Each long side of a robot's base is covered by a 3 mm plastic shell. The shell needs a hold in the middle of its length, without a visible screw.

Datum: the top of the chassis plate, with distances outward from the robot's middle plane and along the side from the hold's centre.
- Chassis: 5 mm thick, edge 170 mm out. Holes for 4.2 × 16 tapping screws from below lie 158 mm out and 55 mm to each side of the centre.
- Shell: inner face about 179 mm out at chassis level, bulging by 1 mm higher up, and straight along the side.
- The shell is pushed on from the side with this part already in it.
- Feet and furniture push or pull with 100 N.
- 200 a year, two per robot; one shape must serve left and right.

Glue wants area and screws want depth, so the lug is an angle: an upright wall behind the shell and a foot on the chassis. It is sintered in PA12, and its outer face repeats the shell's slight bulge with 0.1 mm left for glue.

The upright is 130 mm long, 50 mm high and 4 to 5 mm thick. That spreads a pull over a wide patch of thin shell.

Full height for the screws is kept only at the two ends. There the foot is a 20 mm long pad, 14 mm high, with a 3.3 mm pilot hole 12 mm deep for the 11 mm that the screw bites. Between the pads the foot is a 3 mm floor. A 100 N pull 25 mm up tips the lug about the chassis edge, 12 mm outside the screws, and loads each with about 100 N. A push at that height is harder on them: it tips the lug about the foot's inner edge, only 8 mm from the screws, and loads each with 156 N.

Both ends are alike, so a half turn fits the piece to the other side.

The part in CadQuery (millimetres):

```python
"""Shell lug, where it sits in the robot: x outward from the middle plane, y along the side from the hold's centre, z up from the floor. The top of the chassis plate is at z = 95."""

import cadquery as cq

CHASSIS_Z = (90, 95)
# The inside of the shell's flank, less the glue gap, as (x, z)
FLANK = [(178.891, 95), (179.466, 107.5), (179.856, 120), (180.054, 132.5), (180.050, 145)]
SCREW_D, SCREW_LENGTH = 4.2, 16
PILOT_D = round(0.78 * SCREW_D, 1)  # for screws that cut their own thread
PILOT_TOP = CHASSIS_Z[0] + SCREW_LENGTH + 1

lug = (
    cq.Workplane("XZ")
    .moveTo(150, CHASSIS_Z[1])
    .lineTo(*FLANK[0])
    .spline(FLANK[1:], includeCurrent=True)
    .lineTo(175, 145)
    .lineTo(175, 118)
    .lineTo(166, 109)
    .lineTo(150, 109)
    .close()
    .extrude(65, both=True)
    .edges(cq.selectors.NearestToPointSelector((175, 0, 118)))
    .fillet(6)
)

# The room between the two screw blocks
room = (
    cq.Workplane("XY", origin=(157, 0, CHASSIS_Z[1] + 3))
    .box(34, 90, 52, centered=(True, True, False))
)

# Blind pilot holes from below
pilots = (
    cq.Workplane("XY", origin=(0, 0, CHASSIS_Z[1] - 0.5))
    .pushPoints([(158, -55), (158, 55)])
    .circle(PILOT_D / 2)
    .extrude(PILOT_TOP - CHASSIS_Z[1] + 0.5)
)

result = lug.cut(room).cut(pilots)
```
